This is the fixed foot of an outdoor fire water monitor: it carries the turning head on a pipe flange and passes 25 L/s up into it, tight at 1.6 MPa, and 300 are needed a year. Heights count from the sealing face, which meets an EN 1092-1 DN65 PN16 flange (72 mm pipe bore, 122 mm raised face, 185 mm outside, four 18 mm holes on a 145 mm circle, the first at −7° from the head's zero direction). From above it takes a steel pivot with an 84 mm shoulder seated at 97 mm, an M72 × 2 thread from 79 to 93 mm, a 67.9 mm tail down to 56 mm with a 64 × 2.5 O-ring at 59 to 62.3 mm, and a flat at 70 mm height and 52° that must be locked, while 4,000 N acts sideways at the shoulder.

Apart from the bolt holes and one radial hole everything here is round, so I turn it from 6061-T6 billet and anodise it.

The flange follows the standard in its diameter, bolt circle and 122 mm raised face; it is 22 mm thick, of which the raised face is 2 mm. The neck is 84 mm, flush with the pivot's shoulder. Its root sees 4,000 N × 75 mm = 300 N m on an 84/72 mm section, which is 11 MPa, and a 5 mm fillet eases the corner.

Inside, the 72 mm pipe bore narrows to 68 mm for the O-ring, which is squeezed from 2.5 to 2 mm. An M6 lock screw at 70 mm height bears on the flat. The flat is timed to the pivot's thread, so I drill the bolt holes and the lock hole against a master plug screwed home in this thread; otherwise the flat stops at any angle and the screw misses it. The ring has to pass that hole on its way down, so the bore there is 70 mm, wider than the ring's 69 mm, and a 2.7 mm long cone then leads it into its seat. Bolt holes and raised face have 0.5 mm chamfers for the hands that lift it.

CAD program (build123d, mm):

```python
"""Base."""

import math
from build123d import *

EDGE_BREAK = 0.5  # on the bolt holes and the raised face, which a hand meets
FLANGE_D, FLANGE_T, FLANGE_PCD, FLANGE_HOLE, FLANGE_TURN = 185, 22, 145, 18, -7
RAISED_D, RAISED_H = 122, 2
NECK_D, BASE_H = 84, 97
BASE_BORE_D, BASE_THREAD, BASE_PITCH, BASE_THREAD_L = 68, 72, 2, 22
INLET_D, INLET_L = 72, 52  # bore of DN65 pipe
LOCK_Z, LOCK_TURN = 70, 52
LOCK_RELIEF_Z, RING_LEAD_IN = 66.5, 2.7  # the O-ring passes the lock screw's hole unsqueezed
DOWN = (Align.CENTER, Align.CENTER, Align.MAX)


def polar(r, angle, centre=(0, 0)):
    return centre[0] + r * math.cos(math.radians(angle)), centre[1] + r * math.sin(math.radians(angle))


def facing(origin, normal, x_dir=None):
    return Location(Plane(origin=origin, x_dir=x_dir, z_dir=normal))


def half_section(outside, inside=None):
    """Half section of a turned piece. Corners rise in z: (diameter, z), with a chamfer, or with 0 and a radius."""
    corners = outside + (inside or [(0, outside[0][1]), (0, outside[-1][1])])[::-1]
    with BuildSketch() as section:
        Polygon(*[(d / 2, z) for d, z, *_ in corners], align=None)
        for d, z, *edge in corners:
            if edge:
                corner = section.vertices().sort_by_distance((d / 2, z, 0))[0]
                chamfer(corner, edge[0]) if edge[0] else fillet(corner, edge[1])
    return Plane.XZ * section.sketch


def band(d1, d2, z1, z2):
    """Half section of a plain ring or groove."""
    return half_section([(max(d1, d2), z1), (max(d1, d2), z2)], [(min(d1, d2), z1), (min(d1, d2), z2)])


def grooves(*sizes):
    for size in sizes:
        revolve(band(*size), Axis.Z, mode=Mode.SUBTRACT)


def bore(d, depth):
    Cylinder(d / 2, depth, align=DOWN, mode=Mode.SUBTRACT)


BASE_SEAT = BASE_H - BASE_THREAD_L
BASE_OUTSIDE = [(RAISED_D, 0, EDGE_BREAK), (RAISED_D, RAISED_H), (FLANGE_D, RAISED_H, 1), (FLANGE_D, FLANGE_T, 1.5), (NECK_D, FLANGE_T, 0, 5), (NECK_D, BASE_H, 0.5)]
BASE_INSIDE = [(INLET_D, 0, 1), (INLET_D, INLET_L), (BASE_BORE_D, INLET_L + 3), (BASE_BORE_D, LOCK_RELIEF_Z - RING_LEAD_IN), (BASE_THREAD - BASE_PITCH, LOCK_RELIEF_Z),
               (BASE_THREAD - BASE_PITCH, BASE_SEAT), (BASE_THREAD, BASE_SEAT), (BASE_THREAD, BASE_H, 0.3)]
BASE_RELIEF = (BASE_THREAD, BASE_THREAD + 0.4, BASE_SEAT, BASE_SEAT + 4)
FLANGE_HOLES = [polar(FLANGE_PCD / 2, FLANGE_TURN + 90 * k) for k in range(4)]


def radial(r, angle, z):
    return facing((*polar(r, angle), z), (*polar(1, angle), 0))


with BuildPart() as base:
    revolve(half_section(BASE_OUTSIDE, BASE_INSIDE), Axis.Z)
    grooves(BASE_RELIEF)
    with Locations(*[(x, y, FLANGE_T) for x, y in FLANGE_HOLES]):
        bore(FLANGE_HOLE, FLANGE_T)
    chamfer(base.edges(Select.LAST).filter_by(GeomType.CIRCLE).filter_by(lambda e: abs(e.radius - FLANGE_HOLE / 2) < 0.01), EDGE_BREAK)
    with Locations(radial(NECK_D / 2, LOCK_TURN, LOCK_Z)):
        bore(6, NECK_D / 4)

result = base.part
```
